We need the member that carries the rear of a 5 t transfer cart's deck, past the pivot of a rocking beam. Two per cart, 120 a year.

Measure from its front end, which joins a cross plate. The rear end meets the end beam at 832.5 mm. A second plate, at 190 to 210 mm, meets its inner side and underside. The deck lies on top. The rocking beam works beneath: a polyurethane buffer of 80 mm diameter touches the underside 95 mm from the front end, 120 mm below the deck's underside and 50 mm out from the girder's inner side. At the end of its travel the beam rests against the lower outer edge.

Worst deck load is one foot of a 5 t load on four feet, 12.3 kN, standing 650 mm from the front end. From below, the buffer pushes up with 25 kN and the second plate with 8 kN. The cart works indoors.

The depth is settled: 120 mm between deck and buffer. What remains is the section. The beam's stop pushes on one lower edge and so twists the girder, which a closed box resists far better than a channel. I take S235 box section, 100 x 120 x 8 mm, sawn to 832.5 mm. At 100 mm wide, its middle lies right over the buffer.

If I treat the whole length as a cantilever, the foot gives 12.3 x 0.65 = 8.0 kN m, about 80 MPa. The pushes from below act near the front end and bend it the other way: 25 x 0.095 + 8 x 0.2 = 4.0 kN m, about 40 MPa.

Both ends are closed by welding. An 8 mm hole in the underside, 300 mm from the front end, lets hot air out during welding and water out later.

The part in CadQuery (millimetres):

```python
"""Tail girder. It runs along z from its front end at z = 0; +y points down, to the buffer."""

import cadquery as cq

SHEET = 2.5
DECK_L = 5500
LIP = 10  # the deck beyond the skirts
CHANNEL_H, CHANNEL_W, WALL = 120, 50, 8
INSET = LIP + SHEET
BACK_Y = INSET + CHANNEL_W
GIRDER_R = 16
TAIL_W = 100
VENT_D, VENT_AT = 8, 300
CASTER_Y = 4700
PIVOT_GAP = 190
TAIL_START = CASTER_Y - PIVOT_GAP / 2
width = TAIL_W
height = CHANNEL_H
length = DECK_L - BACK_Y - TAIL_START
vented = True

bore = (
    cq.Workplane("XY")
    .rect(width - 2 * WALL, height - 2 * WALL)
    .extrude(length)
    .edges("|Z")
    .fillet(GIRDER_R - WALL)
)
tube = (
    cq.Workplane("XY")
    .rect(width, height)
    .extrude(length)
    .edges("|Z")
    .fillet(GIRDER_R)
    .cut(bore)
)
if vented:
    vent = (
        cq.Workplane("XZ", origin=(0, height / 2, VENT_AT))
        .circle(VENT_D / 2)
        .extrude(2 * WALL)
    )
    tube = tube.cut(vent)

result = tube
```
